- Job: see-through cover of a bench centrifuge; shutting it starts the motor. It must hold in a broken tube (3 J) and bear ethanol wipes.
- Datum: centre of the housing's flat seat, z up, y to the rear, mm.
- Hinge: 3 mm pins on the axis y 70, z 0, exposed from x ±45.6 to ±61. Between them a ridge 4 high starts at y 60.
- Inside the rim: a wall of radius 68.3 at z 0, leaning in 8° up to z 9.
- Front notch in the seat, outside that wall: 28 wide at z 0, sides closing in at 45°, free down to z −3.
- Front catch: sprung barb, 10 wide, tip at radius 69.6, z −0.8.
- Front switch: push a plunger (radius 67.8 to 70.4, bearing 240°) down to z 0.
- Rear switch: lever tip at x −47.5 under the hinge, free at 8.9 below the axis; hold it about 13 below when shut. The way in is a slot from x −49.7 to −45.7, y 55.9 to 71.
- Tubes reach z 46 at radius 28.
- Opens 85° or more and stays; 10 N at the free edge. Rear wall: y 74.
- 10,000 a year.

Clear and tough together point to polycarbonate, injection moulded in a polished tool. The shell is a 2 mm dome of 71 mm radius, so its rim lands on the plunger and stands just outside the inner wall.

At the front, a tongue reaches 2.5 mm below the rim. Its pocket gives the barb 0.54 mm of catch, with a sloped lead-in below. Two blocks beside the pocket ride on the housing's wall and limit how far the rim pushes the barb.

Two arms run back to the pins, with 3.3 mm bores that turn freely. Heels on the arms meet the rear wall at 96 degrees, when the dome's weight is past the hinge. A 10 N push at 142 mm gives 0.71 N·m an arm; two ribs 3 mm wide and 7 mm deep take it at about 15 MPa.

A 3 mm lobe of 13.5 mm radius on one arm presses the rear switch. The rim is stepped 5 mm to clear the ridge.

CAD program (CadQuery, mm):

```python
"""Lid."""

from math import radians, sqrt, tan
import cadquery as cq

wall = 2
body_r = 76
seat_z = 46
deck_r, deck_z, riser_draft = 67, 55, 8
ridge_y = 60
hinge_y = 70
knuckle_r = 4
lid_angle = 96
knuckle_bore = 3.3
barb_r = 69.6
barb_z = 45.2
latch_play, pocket_w, pocket_h = 0.6, 11, 3.4
dome_r, dome_drop = 71, 2
arm_x0, arm_x1 = 46, 61
arm_h, arm_rib = 7, 3
gusset_h, step_x, step_h = 20, 38.5, 5
lobe_r, lobe_t = 13.5, 3
pad_x, pad_h, tongue_h = 13, 36, 2.5
heel_w, heel_l, heel_t = 14, 9, 3.4  # stop the open lid


def turned(*profile, arc, towards):
    """A profile of (radius, height) revolved about Z, over an arc that is centred on a bearing."""
    ring = cq.Workplane("XZ").polyline(profile).close().revolve(arc, (0, 0, 0), (0, 1, 0))
    return ring.rotate((0, 0, 0), (0, 0, 1), towards - arc / 2)


def dome(radius, foot):
    """The part of the lid's sphere above a height."""
    rim = sqrt(radius ** 2 - (foot + dome_drop) ** 2)
    return (
        cq.Workplane("XZ")
        .moveTo(0, foot)
        .lineTo(rim, foot)
        .threePointArc((radius / sqrt(2), radius / sqrt(2) - dome_drop), (0, radius - dome_drop))
        .close()
        .revolve(360, (0, 0, 0), (0, 1, 0))
    )


def catch_pocket(length=4):
    """The pocket inside the lid's front that the barb springs into."""
    return cq.Workplane(origin=(0, -barb_r - 0.8, barb_z - seat_z - latch_play)).box(
        pocket_w, length, pocket_h, centered=(True, False, False)
    )


def rim_step():
    """The room that the lid's rim leaves for the ridge."""
    return cq.Workplane("XZ").rect(2 * step_x, 2 * step_h).extrude(-2 * hinge_y).edges("|Y").fillet(3)


# hinge arm: a web between two ribs, ending in a knuckle with a heel
web = [(arm_x0, 10), (dome_r - 1, 10), (arm_x1, hinge_y), (arm_x0, hinge_y)]
outline = cq.Wire.makePolygon([cq.Vector(x, y, 0) for x, y in web], close=True)
web_floor = outline.offset2D(-arm_rib)[0].moved(cq.Location(cq.Vector(0, 0, wall)))
web_top = outline.offset2D(arm_h * tan(radians(1)) - arm_rib)[0].moved(cq.Location(cq.Vector(0, 0, wall + arm_h)))
lid = (
    cq.Workplane()
    .polyline(web)
    .close()
    .extrude(arm_h, taper=1)
    .cut(cq.Workplane(obj=cq.Solid.makeLoft([web_floor, web_top])))
)
hinge = cq.Workplane("YZ", origin=(arm_x0, hinge_y, 0))
lid = lid.union(hinge.circle(knuckle_r).extrude(arm_x1 - arm_x0))
heel = (
    cq.Workplane("YZ", origin=(arm_x0, hinge_y, 0))
    .transformed(rotate=(0, 0, lid_angle - 90))
    .polyline([
        (0, 0),
        (knuckle_r - 0.1, 0),
        (knuckle_r + 0.4, knuckle_r),
        (heel_l, knuckle_r),
        (heel_l, knuckle_r + heel_t),
        (0, knuckle_r + heel_t),
    ])
    .close()
    .extrude(heel_w)
)
lid = lid.union(heel)

# gusset behind the inner rib
slope = cq.Plane(origin=(0, hinge_y + 2, arm_h + 1.5), xDir=(1, 0, 0), normal=(0, gusset_h - arm_h - 1, 28))
gusset = (
    cq.Workplane(origin=(arm_x0 + 1.9, hinge_y - 12, 1))
    .rect(3.6, 28)
    .extrude(gusset_h, taper=1)
    .cut(cq.Workplane(slope).rect(200, 200).extrude(50))
)
lid = lid.union(gusset)

# haunch that leads the arm into the rim
haunch = (
    cq.Workplane()
    .polyline([(step_x + 1, 58), (arm_x0 + 6, 47), (arm_x0 + 6, ridge_y - 0.5), (step_x + 1, ridge_y - 0.7)])
    .close()
    .extrude(wall + 1, taper=1)
)
lid = lid.union(haunch)
lid = lid.cut(cq.Workplane("YZ", origin=(0, hinge_y, 0)).circle(knuckle_bore / 2).extrude(dome_r))
lid = lid.mirror("YZ", union=True)
lid = lid.union(dome(dome_r, 0))

# thumb pad, its tongue and its grip ribs
pad = (
    cq.Workplane("XZ")
    .polyline([
        (tongue_h - pad_x, -tongue_h),
        (pad_x - tongue_h, -tongue_h),
        (pad_x, 0),
        (pad_x - 0.6, pad_h),
        (0.6 - pad_x, pad_h),
        (-pad_x, 0),
    ])
    .close()
    .extrude(body_r)
    .intersect(dome(dome_r + 1, -4))
)
lid = lid.union(pad)
for z in range(14, pad_h - 1, 2):
    r = sqrt((dome_r + 0.95) ** 2 - (z + dome_drop) ** 2)
    lid = lid.union(turned((r - 1, z), (r, z), (r - 0.02, z + 1.1), (r - 1, z + 1.1), arc=19, towards=-90))
lid = lid.cut(dome(dome_r - wall, -4))

# the rim steps over the ridge; catch pocket and its lead-in
lid = lid.cut(rim_step()).cut(catch_pocket())
inside = dome_r - wall
lid = lid.cut(
    turned((inside - 1, -tongue_h - 1), (inside + 1.3, -tongue_h - 1), (inside - 1, 0.4), arc=12, towards=-90)
)

# two blocks on the tongue ride on the housing's inner wall beside the barb and limit how far the rim pushes it
land = deck_r + (deck_z - seat_z) * tan(radians(riser_draft)) + 0.05
for side in (-1, 1):
    lid = lid.union(
        turned(
            (inside + 0.5, -0.6),
            (land + 0.2, -0.6),
            (land, 0),
            (land - 0.3, 11),
            (inside + 0.5, 11),
            arc=1.6,
            towards=side * 9.4 - 90,
        )
    )

# cam lobe for the hinge switch
lobe_h = lobe_r + 3
lobe_inset = 2 * lobe_h * tan(radians(0.6))
lobe = (
    cq.Workplane(origin=(-arm_x0 - lobe_t / 2, hinge_y - 7, wall))
    .rect(lobe_t, 15)
    .workplane(offset=-lobe_h)
    .rect(lobe_t - lobe_inset, 15 - lobe_inset)
    .loft()
    .intersect(
        cq.Workplane("YZ", origin=(0, hinge_y, 0)).circle(lobe_r).circle(knuckle_r - 1).extrude(-dome_r)
    )
)
lid = lid.union(lobe)

result = lid
```
